Seen from outside, a toy robot's left shin shows two big bolt heads, at knee and ankle. This outer half seats them. Coordinates start at the knee axis on the parting plane: x outward, y back, z up; mm.

- Bolts at z 0 and −63: shank 9 across, head 16.2 across and 6 high, underside at x 9.3.
- Tongues of thigh (6 thick) and foot (4 thick), centred on x 0, radius 9.7. Flats on them, 10 from the axis, must find a stop.
- Inner half: screws 2.3 × 8 at (y 5.5, z −19) and (3, −43), heads seated at x 1.5 and 0.5; pins 1.94 across at (9, −29) and (−5.4, −44.5).
- Armour nut along y at z −22: tube 12.6, flange 13.4 high, 17 wide, y −8 to −6.2; armour peg 4 across at z −38.
- Leaf springs, 17.6 × 0.9, one facing each tongue.

The joints hold 0.25 N m. 100,000 a year.

The bolt heads set the shape. Each sits in a well 16.6 mm across and 5.2 mm deep, inside a round lug of 19.4 mm, so only 0.8 mm of the head stands out. A solid lug would sink and cool slowly. I core it from the tongue's side, leaving a web of 1.3 mm under the head and a hub of 12.2 mm round the 9.2 mm pivot hole.

Everything is drawn along x, so an ABS injection moulding needs no slides. Walls are 1.3 mm, but 2.1 mm under the raised panel and about 3 mm between each well and the shell. Two ledges beside the foot's tongue, if solid, would be 3.85 mm thick along x, and would sink and cool slowly: each is cored 2.5 mm deep from outside, which leaves 1.35 mm toward the tongue and a rim of 1.3 mm that keeps it stiff. The springs' four ledges, if they joined the end walls, would make 4.3 mm along z with them, and would sink likewise: each slot for a spring's end runs on to the side wall and down to the outer wall, which leaves a rib of 1.8 mm at the parting and 2.1 mm at the outer wall. Only the knee's front rib is thicker, up to 2.9 mm, where it joins the armour nut's slot. The spring's nose, in its window in the end wall, still keeps the spring in place. The lugs stand 0.15 mm clear of the tongues, and the slot's floor lies 10 mm from each axis, where the tongues' flats meet it.

Two bosses, 4.5 mm across with 1.8 mm pilot holes, take the thread-forming screws. Two 2 mm sockets receive the other half's pins. Half-round seats and a ribbed slot hold the armour nut, and ledges carry the springs. A raised panel and two grooves decorate the outside.

CAD program (CadQuery, mm):

```python
"""Left shin outer."""

import math
import cadquery as cq

FAR = 150  # beyond every piece
WALL = 1.3
RIB = 1.1
DRAFT = 1
BORE_DRAFT = 0.7
PLAY, CAGE_PLAY = 0.3, 0.15  # on the diameter of what turns, and on each side of a trapped flange
LEAD_IN = 0.5
PILOT_D = 1.8
BOSS_D = 4.6
BOSS_SPIGOT = 1
DOWEL_D = 2  # line up the halves of a limb or a spigot
BOLT_WELL_D = 16.6
HUB_D = 12.2
EYE_D, FORK_PLAY = 9.2, 0.15  # the pivot holes of knees, ankles and elbows, and the play on each side of their tongues
LEAF_L = 17.6
LEAF_END_W = 4
LEAF_T = 0.9
LEAF_SPAN = 15.2
LEAF_GAP, LEDGE_DEPTH = 1.95, 4.6  # from the notched rim to the leaf; how far the ledges reach away from the rim
NOSE_W = 1.5
NOSE_L = 4
NUT_D = 12.6
FLANGE_T = 1.8
SHIN_NUT_L, SHIN_NUT_FLANGE_W, SHIN_NUT_FLANGE_Z = 20.5, 13.4, -17
SHIN_L = 63
TONGUE_T, LUG_R, FORK_FLOOR = 3, 9.7, 10  # half the thickness of the knee's tongue
SLOT_T = TONGUE_T + FORK_PLAY
SHIN_ROWS = [(FORK_FLOOR - SHIN_L, -11.5, 11.5, 13, 3.2), (-45, -12, 13, 14.3, 2.8), (-30, -13, 16.5, 16.3, 2.7), (-17, -13, 15.5, 16, 2.7), (-FORK_FLOOR, -11.5, 12.5, 14.5, 3)]
LUG_FACE, LUG_SEAT = 14.5, 9.3
ANKLE_LEDGE = [(-11.2, 5.5), (11.2, 5.5), (11.2, FORK_FLOOR + 1), (-11.2, FORK_FLOOR + 1)]
ANKLE_CORE = [(-9.9, 6.8), (9.9, 6.8), (9.9, FORK_FLOOR + 2), (-9.9, FORK_FLOOR + 2)]  # hollows the ledge from outside, on both sides of the lug
SHIN_SCREWS, SHIN_DOWELS = [(5.5, -19, 4), (3, -43, 3)], [(9, -29), (-5.4, -44.5)]
SHIN_BOLT_Z, SHIN_BOLT_SEAT = -22, 24.5
SHIN_PEG_Z, SHIN_PEG_D = -38, 4
SHIN_PANEL = [(-3, -13), (9, -13), (12, -30), (8, -47), (-1, -47), (1, -32)]
SHIN_LINES = [(-11, -40), (-7, -42.5), (-3, -42)], [(-11, -46), (-7, -48.5), (-3, -48.5)]
FOOT_TONGUE_T = 2
ANKLE_SLOT_T = FOOT_TONGUE_T + FORK_PLAY


def tan(angle):
    return math.tan(math.radians(angle))


def flip(corners):
    """The same outline on the other side of the middle."""
    return [(-u, *rest) for u, *rest in corners]


def pair(*outlines):
    return [*outlines, *map(flip, outlines)]


def rect(u0, v0, u1, v1):
    return [(u0, v0), (u1, v0), (u1, v1), (u0, v1)]


def band(line, width):
    """A strip along a bent line."""
    points = [cq.Vector(*p) for p in line]
    normals = [(b - a).normalized().cross(cq.Vector(0, 0, 1)) for a, b in zip(points, points[1:])]
    mitres = [(m + n) * (width / 2 / (1 + m.dot(n))) for m, n in zip(normals[:1] + normals, normals + normals[-1:])]
    return [(q.x, q.y) for q in [p + m for p, m in zip(points, mitres)] + [p - m for p, m in zip(points, mitres)][::-1]]


def turned(vector, angle):
    c, s = math.cos(angle), math.sin(angle)
    return cq.Vector(vector.x * c - vector.y * s, vector.x * s + vector.y * c)


def outline(corners, h, inset=0):
    """The wire at height h through corners (u, v, bow), drawn in by inset. bow: how far the side to the next corner arches outward."""
    points, bows = [cq.Vector(*c[:2]) for c in corners], [(*c, 0)[2] for c in corners]
    sides = list(zip(points, points[1:] + points[:1]))
    turn = math.copysign(1, sum(a.cross(b).z for a, b in sides))
    normals = [(b - a).normalized().cross(cq.Vector(0, 0, turn)) for a, b in sides]
    spreads = [2 * turn * math.atan(2 * bow / (b - a).Length) for (a, b), bow in zip(sides, bows)]
    meeting = [(turned(normals[k - 1], spreads[k - 1]), turned(normals[k], -spreads[k])) for k in range(len(points))]
    moved = [p - (m + n) * (inset / (1 + m.dot(n))) for p, (m, n) in zip(points, meeting)]
    path = cq.Workplane("YZ", origin=(h, 0, 0)).moveTo(moved[0].x, moved[0].y)
    for q, (a, b), n, bow in zip(moved[1:], sides, normals, bows):
        if bow:
            middle = (a + b) * 0.5 + n * (bow - inset)
            path = path.threePointArc((middle.x, middle.y), (q.x, q.y))
        else:
            path = path.lineTo(q.x, q.y)
    return path.close()


def pad(corners, h0, h1, draft=DRAFT, inset=0):
    """An outline, true at h0, raised to h1 with draft; a negative draft widens it."""
    foot = outline(corners, h0, inset)
    if draft:
        return cq.Solid.makeLoft([foot.val(), outline(corners, h1, inset + abs(h1 - h0) * tan(draft)).val()], True)
    return foot.extrude(h1 - h0).val()


def post(at, d, h0, h1, draft=BORE_DRAFT):
    """A round boss or hole, d across at h0."""
    foot = cq.Plane(origin=(h0, *at), xDir=(0, 1, 0.3), normal=(h1 - h0, 0, 0))
    return cq.Solid.makeCone(d / 2, d / 2 - abs(h1 - h0) * tan(draft), abs(h1 - h0)).moved(cq.Location(foot))


def mouth(at, d, h, way, size=0.4):
    """The lead-in chamfer of a hole that goes from h along way."""
    return post(at, d + 2 * size, h, h + way * 2 * size, 45)


def even(rows, count):
    """Rows at even steps, on curves that pass through the given ones and never overshoot them."""
    steps = [math.hypot(b[0] - a[0], max(abs(b[1] - a[1]), abs(b[2] - a[2]))) for a, b in zip(rows, rows[1:])]
    rates = [[(v - u) / h for u, v in zip(a, b)] for a, b, h in zip(rows, rows[1:], steps)]
    slopes = [rates[0], *([2 * p * q / (p + q) if p * q > 0 else 0 for p, q in zip(a, b)] for a, b in zip(rates, rates[1:])), rates[-1]]
    out = []
    for i in range(count):
        s, k = i * sum(steps) / (count - 1), 0
        while k < len(steps) - 1 and s > steps[k]:
            s, k = s - steps[k], k + 1
        t, h = s / steps[k], steps[k]
        out.append([(1 + 2 * t) * (1 - t) ** 2 * a + t * (1 - t) ** 2 * h * p + t * t * (3 - 2 * t) * b + t * t * (t - 1) * h * q
                    for a, b, p, q in zip(rows[k], rows[k + 1], slopes[k], slopes[k + 1])])
    return out


def smooth(poles):
    """The even cubic spline that is drawn by its poles."""
    def near_end(p, q, r):
        return p * (1 / 4) + q * (7 / 12) + r * (1 / 6)

    inner = [(p + q * 4 + r) * (1 / 6) for p, q, r in zip(poles[2:-4], poles[3:-3], poles[4:-2])]
    points = [poles[0], near_end(*poles[1:4]), *inner, near_end(*poles[-2:-5:-1]), poles[-1]]
    tangents = [(poles[1] - poles[0]) * 3, (poles[-1] - poles[-2]) * 3]
    return cq.Edge.makeSpline(points, tangents=tangents, parameters=[float(k) for k in range(len(points))], scale=False)


def arch(row, tilt):
    """One section of a dome: a rounded arch over u0 to u1 whose feet run on below the parting."""
    z, u0, u1, top, fullness = row
    turns = [math.pi * k / 12 for k in range(7)]
    wide, high = [math.cos(t) ** (2 / fullness) for t in turns[:-1]] + [0], [math.sin(t) ** (2 / fullness) for t in turns]
    quarter = [(1, -2 * high[1]), (1, -high[1]), *zip(wide, high)]
    half, rise = (u1 - u0) / 2 * 6 / (5 + wide[1]), top * 3 / (2 + high[5])
    lean = min(1.5 * tan(DRAFT) * rise, 0.3 * half)
    poles = [cq.Vector(rise * b, (u0 + u1) / 2 + a * (half - lean * b), z + tilt * rise * b) for a, b in quarter + flip(quarter[-2::-1])]
    return cq.Wire.assembleEdges([smooth(poles), cq.Edge.makeLine(poles[-1], poles[0])])


def skin(wall):
    """The body that lies a given wall inside the smooth skin through SHIN_ROWS, rising rows (z, u0, u1, top, fullness).
    Fullness 2 is an ellipse and 5 nearly square."""
    fine = even(SHIN_ROWS, 80)
    low, high, moved = SHIN_ROWS[0][0] + wall, SHIN_ROWS[-1][0] - wall, []
    for k, (z, u0, u1, top, n) in enumerate(fine):
        a, b = fine[max(k - 3, 0)], fine[min(k + 3, len(fine) - 1)]
        d0, d1, dh = (wall * min(math.hypot(1, (b[i] - a[i]) / (b[0] - a[0])), 3 if wall > 0 else 1.5) for i in (1, 2, 3))
        moved.append([z, u0 + d0, u1 - d1, top - dh, n])
    kept = [r for r in moved if low + 0.2 < r[0] < high - 0.2 and r[2] - r[1] > 1.5 and r[3] > 0.8]
    if kept[0][0] < low + 2 + abs(wall):
        kept = [[low, *kept[0][1:]], *kept]
    if kept[-1][0] > high - 2 - abs(wall):
        kept.append([high, *kept[-1][1:]])
    count = min(max(round((high - low) / 4), 10), 18)
    sections = [arch(row, 1.5 * tan(DRAFT) * (1 - 2 * k / (count - 1))) for k, row in enumerate(even(kept if wall else fine, count))]
    return cq.Solid.makeLoft(sections)


def group(solids):
    return cq.Workplane().newObject(list(solids))


def outside(body, solids):
    return group(piece for solid in solids for piece in solid.cut(body).Solids())


def within(body, solids):
    around = cq.Solid.makeBox(4 * FAR, 4 * FAR, 4 * FAR, cq.Vector(-2 * FAR, -2 * FAR, -2 * FAR)).cut(body)
    return outside(around, solids)


def socket(at, outer, bore, h, reach=20):
    """A boss that is cored down to the wall, for a screw or a pin."""
    end = h + reach
    return post(at, outer, h, end, -BORE_DRAFT).cut(post(at, bore, h, end), mouth(at, bore, h, 1, 0.3))


def screw_bosses(screws):
    """Bosses with pilot holes, in the half that the screws bite into. screws: (u, v, h at which the halves meet there)."""
    return [socket((u, v), BOSS_D - 0.1, PILOT_D, h - BOSS_SPIGOT) for u, v, h in screws]


def dowels(spots):
    """Sockets for the pins of the other half."""
    return [socket(at, DOWEL_D + 2 * RIB, DOWEL_D, 0) for at in spots]


def cage(u0, v0, u1, v1, reach=30):
    """Four ribs round a slot that traps a flange, with a lead-in."""
    room = rect(u0, v0, u1, v1)
    ribs = pad(room, 0, reach, -BORE_DRAFT, -RIB - 0.1).cut(pad(room, 0, reach, BORE_DRAFT, -CAGE_PLAY))
    return ribs.cut(pad(room, 0, 1.2, 25, -CAGE_PLAY - 0.4))


def leaf_ledges(rim, z, way, reach):
    """Two ribs that carry the ends of a click spring, clear of the end wall. It lies along way from an axis at z, outside a rim of that radius."""
    return [pad(rib, -2.5, 18, -BORE_DRAFT) for rib in pair(rect(LEAF_SPAN / 2, z + way * (rim + LEAF_GAP + LEAF_T), reach, z + way * (rim + LEDGE_DEPTH)))]


def leaf_room(rim, z, way):
    """The slots for the ends of a click spring, and the window that guides its nose."""
    ends = rect(-LEAF_L / 2 - 0.1, z + way * (rim + LEAF_GAP - 0.2), LEAF_L / 2 + 0.1, z + way * (rim + LEAF_GAP + LEAF_T))
    window = rect(-NOSE_W / 2 - 0.05, z + way * (rim - 0.5), NOSE_W / 2 + 0.05, z + way * (rim + LEAF_GAP))
    return [pad(ends, -3, LEAF_END_W / 2 + 0.2, 0), pad(window, -3, NOSE_L / 2 + 0.1, 0)]


def shifted(corners, du, dv):
    return [(u + du, v + dv, *rest) for u, v, *rest in corners]


def lug_outline(radius, z, way, strap=6):
    """A round lug about (0, z) with a strap that runs along way into its shell."""
    waist = math.sqrt(radius ** 2 - strap ** 2)
    return [(-strap, z + way * (radius + 1.4)), (-strap, z + way * waist, radius + waist), (strap, z + way * waist), (strap, z + way * (radius + 1.4))]


def lug(radius, z, way, slot_face, face):
    """A lug between two faces, with a lead-in toward the slot."""
    back = slot_face + LEAD_IN
    levels = [(slot_face, LEAD_IN), (back, 0), (face, (face - back) * tan(DRAFT))]
    return cq.Solid.makeLoft([outline(lug_outline(radius, z, way), h, inset).val() for h, inset in levels], True)


def eye(z, h0, h1):
    """A pivot hole from the parting or slot at h0, with a lead-in at h1."""
    return [post((0, z), EYE_D, h0, h1, -BORE_DRAFT), mouth((0, z), EYE_D + 0.1, h1, math.copysign(1, h0 - h1), 0.3)]


def lug_pocket(radius, z, way, start, end):
    """The ring that cores out a lug from the side of the slot."""
    ring = lug_outline(radius - 1.3, z, way, 4.6)[1:3] + [(4.6, z + way * (radius + 0.2)), (-4.6, z + way * (radius + 0.2))]
    return pad(ring, start, end, BORE_DRAFT).cut(post((0, z), HUB_D, start, end, -BORE_DRAFT))


def bolt_well(at, seat, top=30):
    return post(at, BOLT_WELL_D, seat, top, -DRAFT)


def shin_notches():
    """Half-round seats for the nut's tube and the guard's peg."""
    nut_end = SHIN_BOLT_SEAT - WALL - SHIN_NUT_L
    tube = cq.Workplane("XZ").workplane(offset=nut_end).moveTo(0, SHIN_BOLT_Z).circle((NUT_D + 0.1) / 2).extrude(16 - nut_end)
    peg = cq.Workplane("XZ").workplane(offset=8).moveTo(0, SHIN_PEG_Z).circle((SHIN_PEG_D + PLAY) / 2).extrude(8)
    return [tube.val(), peg.val()]


SHIN_LUGS = [(0, -1, SLOT_T), (-SHIN_L, 1, ANKLE_SLOT_T)]  # the axis, the way into the shin, and half the slot


def shin_half():
    """The shell that a half of a shin starts from, with a lug and a click spring's seat at each end, and the cage for the nut."""
    flange, high = WALL - SHIN_NUT_FLANGE_Z - SHIN_BOLT_SEAT, SHIN_NUT_FLANGE_W / 2
    ledge = pad(shifted(ANKLE_LEDGE, 0, -SHIN_L), ANKLE_SLOT_T, 6).cut(pad(shifted(ANKLE_CORE, 0, -SHIN_L), 7, 3.5))
    lugs = [lug(LUG_R, z, way, slot_t, LUG_FACE) for z, way, slot_t in SHIN_LUGS]
    ledges = [rib for z, way, _ in SHIN_LUGS for rib in leaf_ledges(LUG_R, z, way, 13)]
    rooms = [room for z, way, _ in SHIN_LUGS for room in leaf_room(LUG_R, z, way)]
    nut_cage = cage(flange - FLANGE_T, SHIN_BOLT_Z - high, flange, SHIN_BOLT_Z + high)
    beyond = cq.Workplane().box(FAR, 2 * FAR, 2 * FAR).translate((-FAR / 2, 0, 0))
    return (
        cq.Workplane(obj=skin(0))
        .union(within(skin(-0.8), [pad(SHIN_PANEL, 4, 18)]))
        .cut(outside(skin(0.35), [pad(band(line, 0.7), 4, 18, -0.6) for line in SHIN_LINES]))
        .union(group([*lugs, *ledge.Solids()]))
        .cut(group([skin(WALL)]))
        .union(within(skin(WALL / 2), ledges))
        .cut(beyond)
        .union(within(skin(WALL / 2), [nut_cage, *dowels(SHIN_DOWELS)]))
        .cut(group([*shin_notches(), *rooms]))
    )


def make_left_shin_outer():
    half = shin_half().union(within(skin(WALL / 2), screw_bosses(SHIN_SCREWS)))
    for z, way, slot_t in SHIN_LUGS:
        half = half.cut(group([lug_pocket(LUG_R, z, way, slot_t, LUG_SEAT - WALL), bolt_well((0, z), LUG_SEAT), *eye(z, slot_t, LUG_SEAT)]))
    return half


result = make_left_shin_outer()
```
